- One of two parallel links that form a robot's upper arm. This one steadies the elbow and carries the harness; the other takes the torque.
- Datum: the arm's midplane and the shoulder axis. The elbow axis is parallel, 250 mm away.
- On each axis: a ball bearing 60 × 78 × 10, its inward face 76 mm from the midplane, turning on a hub with a 42 mm bore. Drum ends stand at 72 mm. A 72 mm diameter spacer lies between the shoulder bearing and its drum.
- The forearm swings past with its side 78 mm from the midplane, nowhere nearer than 76 mm to the elbow axis. It also rolls about its own length, and its corners then reach out to 85.5 mm from the midplane.
- The turret leaves a radius of 64 mm round the shoulder axis.
- A 14 mm harness comes out of one hub, runs to the other and must be gripped twice between. A lid with a gasket closes the outer side, 110 mm from the midplane.
- Load: about 320 N along the link.
- Oil mist; 200 a year.

With a free bearing at each end, the link only pulls or pushes along its length. At 320 N the stress is about 2 MPa, bending included, so casting and cable room decide the shape.

It is an open trough, sand cast in A356, with 4.5 mm walls and a depth of 22.5 mm. Sides drafted by 1.5° let the pattern draw. The bosses inside are up to 22.5 mm deep and would hold the pattern if they were straight, so they have the same 1.5°, which widens them from 9 to about 10.2 mm at the floor.

The back of the trough lies 83 mm from the midplane, which leaves the forearm 5 mm while it lies flat. Rolled by about 25°, it doesn't clear: in the last 7° of the elbow's fold behind the arm, its corners strike the trough's rear edge by over 2 mm. The harness needs the trough's full depth, so the controller must stop the elbow 12° short of that end unless the forearm is within 5° of flat, and must keep the forearm that flat for as long as the elbow is folded further; this must be set before the arm runs. Only round collars of 95 mm diameter, one with a small pointer on its rim, reach in to 73.5, close to the drums, where the forearm doesn't come.

Both bearing seats are bored in one set-up, so that they stay parallel. Each is 77.97 mm for a press fit and ends on a 2.5 mm lip. The lip's 73 mm bore clears the spacer. A wider bore of 79.5 lets the bearing in from the lid's side.

Bosses grown from the walls carry M4 threads for the lid and an earth lead, and two pairs of M3 for harness clamps at 64 and 108 mm.

CAD program (build123d, mm):

```python
"""Cable link."""

import functools
import math
from build123d import *

SHOULDER_OFFSET, SHOULDER_HEIGHT = 150, 290
UPPER_ARM = 250
ELBOW_OFFSET = 60
PRESS = 0.03
LEAD = 0.5  # lead-in chamfer
MARK_D, MARK_DEPTH = 2, 1.2  # witness marks: a pair lines up at each axis's zero, and the encoder's count within that motor turn does the rest
BASE_R = 118
BASE_H = 118.5
TURRET_LOW = 120
FLANGE_R = 136
DRUM_NEAR = -72
DRUM_R = 55
LINK_BACK, LINK_NECK = 17, 20
POINTER, POINTER_D = 135, 8  # on the cable link's collar, degrees forward from the top
CABLE_IN = -73.5
CABLE_SHANK = -83
CABLE_SEAM = -110
CABLE_R = 49
CABLE_WALL = 4.5
SUPPORT_SEAT = -76
BEARING_WAY = 79.5
LINK_SCREWS = [(-36, 275), (-44, 128), (-40, -18), (12, 134)]
CLAMPS = [64, 108]
CLAMP_SPAN = 48
CLAMP_X = -107.5
LINK_EARTH = (-40, 86)
HARNESS_Y = (LINK_BACK - CABLE_R) / 2
ELBOW_R = 52.5
NOSE_R = 50
NOSE_Y = -74.5
ARM_R = 39
ARM_BACK = 214
FORK_GAP = 40
ROOT_R = 53
WRIST_R = 45
WRIST_HALF = 38.5
NOSE_H = 78
TOOL_D = 52
B6812 = (60, 78, 10, 65.5)
ALONG_X = Rot(0, 90, 0)
AGAINST_X = Rot(0, -90, 0)
FORWARD = Rot(90, 0, 0)
BACKWARD = Rot(-90, 0, 0)
SHOULDER = Pos(0, -SHOULDER_OFFSET, SHOULDER_HEIGHT)
ORIGIN = Pos(0, 0, 0)
TOP = (Align.CENTER, Align.CENTER, Align.MAX)
CLAMP_SCREWS = [(HARNESS_Y + side * CLAMP_SPAN / 2, z) for z in CLAMPS for side in (-1, 1)]


def polar(r, angle):
    return r * math.cos(math.radians(angle)), r * math.sin(math.radians(angle))


def on_side(points, x, way):
    """Places at (y, z) on a face across the arm that looks along way x."""
    return [Pos(x, y, z) * (ALONG_X if way > 0 else AGAINST_X) for y, z in points]


def on_drum(frame, x, r, angle):
    """A place on a drum about x, so many degrees forward from its top."""
    return frame * Rot(angle, 0, 0) * Pos(x, 0, r)


def holes(places, d, depth):
    with Locations(*places):
        Cylinder(d / 2, depth, align=TOP, mode=Mode.SUBTRACT)


def seat(place, d, depth):
    """A bore with its lead-in."""
    holes([place], d, depth)
    with Locations(place):
        Cone(d / 2, d / 2 + LEAD, LEAD, align=TOP, mode=Mode.SUBTRACT)


def posts(places, d, height, draft=0):
    with Locations(*places):
        if draft:
            Cone(d / 2 + height * math.tan(math.radians(draft)), d / 2, height, align=TOP)
        else:
            Cylinder(d / 2, height, align=TOP)


def lugs(plane, pairs, d):
    """Screw bosses, each running from its screw into a wall."""
    with BuildSketch(plane, mode=Mode.PRIVATE) as sketch:
        for screw_at, beyond in pairs:
            SlotCenterPoint((Vector(screw_at) + Vector(beyond)) / 2, beyond, d)
    return sketch.sketch


def across(x):
    """The side view (y, z) at x."""
    return Plane.YZ.offset(x)


WAIST_MARK, SHOULDER_MARK, ELBOW_MARK = Rot(0, 0, 185), 38, 108
MARKS = {
    "Base": [WAIST_MARK * Pos(BASE_R - 0.7, 0, BASE_H - 6) * ALONG_X],
    "Turret": [WAIST_MARK * Pos(FLANGE_R, 0, TURRET_LOW + 4) * ALONG_X, on_drum(SHOULDER, DRUM_NEAR + 4, DRUM_R, SHOULDER_MARK)],
    "Cable link": [on_drum(Pos(0, 0, z), CABLE_IN - 4, CABLE_R - 1.4, angle) for z, angle in ((0, SHOULDER_MARK), (UPPER_ARM, ELBOW_MARK))],
    "Elbow housing": [on_drum(ORIGIN, DRUM_NEAR + 4, ELBOW_R, ELBOW_MARK), Pos(0, NOSE_Y + 7, ELBOW_OFFSET + NOSE_R - 0.5)],
    "Forearm": [Pos(0, ARM_BACK - 4, ROOT_R), Pos(FORK_GAP + 4, 0, ARM_R), Pos(-FORK_GAP - 3, -ARM_R, 0) * FORWARD],
    "Wrist housing": [Pos(WRIST_HALF - 6, 0, WRIST_R)],
    "Nose plate": [Pos(0, NOSE_H / 2, -4.5) * BACKWARD],
    "Tool flange": [Pos((TOOL_D + 1) / 2, 0, 4) * ALONG_X],
}


def mark(piece):
    holes([place * Pos(0, 0, 0.2) for place in MARKS[piece]], MARK_D, MARK_DEPTH + 0.2)


def link_outline(plane, low, high, inset=0):
    """Two round ends, a straight front edge and a set-back rear edge."""
    slant = math.degrees(math.asin((low - high) / UPPER_ARM))
    (y0, z0), (y1, z1) = polar(low - inset, 180 - slant), polar(high - inset, 180 - slant)
    back, neck = LINK_BACK - inset, LINK_NECK + inset
    rise = [math.sqrt((r + LINK_NECK) ** 2 - (back + neck) ** 2) for r in (low, high)]
    share = [(r - inset) / (r + LINK_NECK) for r in (low, high)]
    with BuildSketch(plane, mode=Mode.PRIVATE) as sketch:
        with BuildLine():
            foot = ThreePointArc((y0, z0), (0, inset - low), ((back + neck) * share[0], rise[0] * share[0]))
            RadiusArc(foot @ 1, (back, rise[0]), neck)
            rear = Line((back, rise[0]), (back, UPPER_ARM - rise[1]))
            throat = RadiusArc(rear @ 1, ((back + neck) * share[1], UPPER_ARM - rise[1] * share[1]), neck)
            ThreePointArc(throat @ 1, (0, UPPER_ARM + high - inset), (y1, UPPER_ARM + z1))
            Line((y1, UPPER_ARM + z1), (y0, z0))
        make_face()
    return sketch.sketch


@functools.cache
def cable_link_outside():
    with BuildPart() as link:
        extrude(link_outline(across(CABLE_SEAM), CABLE_R, CABLE_R), CABLE_SHANK - CABLE_SEAM, dir=(1, 0, 0), taper=1.5)
        posts(on_side([(0, 0), (0, UPPER_ARM)], CABLE_IN, 1), 2 * CABLE_R - 3, CABLE_IN - CABLE_SHANK, 1.5)
        posts([Pos(0, 0, UPPER_ARM) * Rot(POINTER, 0, 0) * Pos(CABLE_IN, 0, CABLE_R - 1) * ALONG_X], POINTER_D, CABLE_IN - CABLE_SHANK, 1.5)
    return link.part


@functools.cache
def cable_link_room():
    """The harness trough with its bosses"""
    floor = CABLE_SHANK - CABLE_WALL
    with BuildPart() as room:
        extrude(link_outline(across(CABLE_SEAM), CABLE_R, CABLE_R, CABLE_WALL), floor - CABLE_SEAM, dir=(1, 0, 0), taper=1.5)
        fillet(room.faces().sort_by(Axis.X)[-1].edges(), 2)
        for screws, top in ((LINK_SCREWS, CABLE_SEAM), ([*CLAMP_SCREWS, LINK_EARTH], CLAMP_X)):
            extrude(lugs(across(top), [((y, z), (y + math.copysign(9, y), z)) for y, z in screws], 9), floor - top + 1, dir=(1, 0, 0), taper=-1.5, mode=Mode.SUBTRACT)  # they widen toward the floor
    return room.part


with BuildPart() as link:
    add(cable_link_outside())
    add(cable_link_room(), mode=Mode.SUBTRACT)
    for z in (0, UPPER_ARM):
        mouth = Pos(CABLE_SHANK - CABLE_WALL, 0, z) * AGAINST_X
        holes([Pos(CABLE_SEAM, 0, z) * AGAINST_X], BEARING_WAY, CABLE_SHANK - CABLE_WALL - CABLE_SEAM)
        seat(mouth, B6812[1] - PRESS, SUPPORT_SEAT - CABLE_SHANK + CABLE_WALL)
        holes([mouth], B6812[1] - 5, CABLE_IN - CABLE_SHANK + CABLE_WALL)
    holes(on_side([LINK_EARTH], CLAMP_X, -1), 4, 8)
    holes(on_side(LINK_SCREWS, CABLE_SEAM, -1), 4, 12)
    holes(on_side(CLAMP_SCREWS, CLAMP_X, -1), 3, 10)
    mark("Cable link")

result = link.part
```
